Four of these a year join the drive joints of a field robot to its wheels. Distances run outward along the wheel's axis from the steering axis. The joint has a 10 mm bore from 10.5 to 23 mm and a 3 mm cross pin at 17. Two bearings of 12 mm bore lie side by side from 23 to 39; a retaining plate with a 24 mm hole covers them up to 41. The bought rim has an 18 mm square socket from 43 to 53, then an 8.2 mm hole to the seat of an M8 lock nut at 59. The wheel's middle is at 35.5. It brings 400 N from clods, 100 N sideways at 80 mm radius, and up to 13 N m of torque. Mud and water reach the outer end.

The torque enters through a cross pin in a 10 mm end, and that is the weakest section. Less the 3 mm hole it has π x 10³/16 − 3 x 10²/6 = 146 mm³, so 13 N m gives 89 MPa of shear. At the outer bearing's edge, 400 N x 3.5 mm and 100 N x 80 mm bend the 12 mm journal to 55 MPa. 42CrMo4 bears both with room for shocks.

I turn and thread the axle, mill the square, and drill the pin hole in a jig.

- The journal is 12.006 mm, pressed into the bearings from outside until a 16 mm collar meets the inner ring. The collar passes freely through the retaining plate.
- The square is cut from a 24 mm diameter. A full 18 mm square measures 25.5 across its corners, so they stay slightly rounded and don't jam in the socket.
- The M8 thread runs from 53 to 69 mm. Its nut pulls the rim against the square's end.

The steel is left plain, so grease must keep rust off the outer end.

The part in build123d (millimetres):

```python
"""Stub axle."""

from functools import cache
from build123d import *

LEAD_IN = 0.5
PRESS = 0.006  # K7 seats and k6 journals, for bearings with C3 clearance
X, Y, Z = Vector(1, 0, 0), Vector(0, 1, 0), Vector(0, 0, 1)
SQUARE = 18
SQUARE_FROM = 43
SQUARE_TO = 53
STUB_END = 69
B6001 = (12, 17.1, 28, 8)
JOURNAL, SHAFT_END, COLLAR = 12, 10, 16  # shafts in 6001 bearings, their pinned ends and their shoulders
YOKE_D = 20
YOKE_L = 23
YOKE_PIN = 17
YOKE_THROAT = 10.5
KNUCKLE_END = YOKE_L + 2 * B6001[3]


def frame(at, z_dir=Z, x_dir=None):
    """A place whose z axis points along z_dir."""
    z_dir = Vector(z_dir)
    return Plane(origin=Vector(at), x_dir=x_dir or (Y if abs(z_dir.X) > 0.5 else X), z_dir=z_dir).location


def slab(xs, ys, zs, mode=Mode.ADD):
    """A block between two x, two y and two z."""
    with Locations(tuple(sum(pair) / 2 for pair in (xs, ys, zs))):
        Box(*(abs(b - a) for a, b in (xs, ys, zs)), mode=mode)


def boss(d, length, points=((0, 0, 0),), way=Z, mode=Mode.ADD):
    """A cylinder from each point along way."""
    with Locations(*[frame(p, way) for p in points]):
        Cylinder(d / 2, length, align=(Align.CENTER, Align.CENTER, Align.MIN), mode=mode)


def drilled(d, depth, points=((0, 0, 0),), way=Z):
    boss(d, depth, points, way, Mode.SUBTRACT)


def outline(points):
    """A face through (x, y) or (x, y, corner radius)."""
    corners = [p[:2] for p in points]
    if sum(a[0] * b[1] - b[0] * a[1] for a, b in zip(corners, corners[1:] + corners[:1])) < 0:
        corners.reverse()
    with BuildSketch() as sketch:
        Polygon(*corners, align=None)
        for x, y, radius in (p for p in points if len(p) == 3):
            fillet(sketch.vertices().sort_by_distance((x, y, 0))[0], radius)
    return sketch.sketch


def turned(profile, at=Location(), mode=Mode.ADD):
    """A body of revolution about z from (radius, z) points."""
    revolve(at * (Plane.XZ * outline(profile)), Axis.Z.located(at), mode=mode)


def stepped(start, steps):
    """The profile of a shaft from (diameter, end) steps, with a lead-in at both ends."""
    points, z = [], start
    for d, end in steps:
        points += [(d / 2, z), (d / 2, end)]
        z = end
    (r0, _), (r1, _) = points[0], points[-1]
    return [(0, start), (r0 - LEAD_IN, start), (r0, start + LEAD_IN), *points[1:-1], (r1, z - LEAD_IN), (r1 - LEAD_IN, z), (0, z)]


@cache
def make_stub_axle():
    steps = [(SHAFT_END - 0.02, YOKE_L), (JOURNAL + PRESS, KNUCKLE_END), (COLLAR, SQUARE_FROM), (24, SQUARE_TO), (8, STUB_END)]
    with BuildPart() as axle:
        turned(stepped(YOKE_THROAT + 1, steps))
        slab((-SQUARE / 2, SQUARE / 2), (-SQUARE / 2, SQUARE / 2), (0, STUB_END), Mode.INTERSECT)  # the rim's 18 mm square drive
        drilled(3, YOKE_D, [(-YOKE_D / 2, 0, YOKE_PIN)], X)
    return axle.part


result = make_stub_axle()
```
